Each front wheel drive of a small rover sits in a 63.5 mm tube that passes through a 65 mm hole in the side of a plastic hull. This part closes the gap between them, so that sand thrown up by the wheel stays out; there is splash but no pressure. It is fixed to the hull's inner face, which leans 3° from square to the tube, and the tube is pushed through it from outside. Ten are needed a year.

The gap is only 0.75 mm a side, but the tube may sit off centre in it and the wall leans, so the seal has to follow both. Soft closed-cell foam does that with little force, and a plain ring can be cut by laser from 5 mm sheet without a tool.

The bore is 61.4 mm, 2.1 mm under the tube, so the foam overlaps it by 1.05 mm all round. If the tube touches one side of its hole, 0.3 mm of overlap is still left on the other. The outside is 69.5 mm, which gives a bonding land 2.25 mm wide round the hole.

CAD program (build123d, mm):

```python
"""Can gasket."""

from build123d import *

CAN_GASKET = (69.5, 61.4, 5)


def level(z, up=1):
    """A plane at height z that looks up or down."""
    return Plane((0, 0, z), (up, 0, 0), (0, 0, up))


def holes(face, points, diameter, depth):
    """Holes into the piece being built, from a plane on its surface."""
    with Locations(*[face.location * Pos(*p) for p in points]):
        Cylinder(diameter / 2, depth, align=HANGING, mode=Mode.SUBTRACT)


STANDING, HANGING = (Align.CENTER, Align.CENTER, Align.MIN), (Align.CENTER, Align.CENTER, Align.MAX)
MIDDLE = [(0, 0)]


def tube(outside, bore, length):
    with BuildPart() as piece:
        Cylinder(outside / 2, length, align=STANDING)
        holes(level(length), MIDDLE, bore, length)
    return piece.part


result = tube(*CAN_GASKET)
```
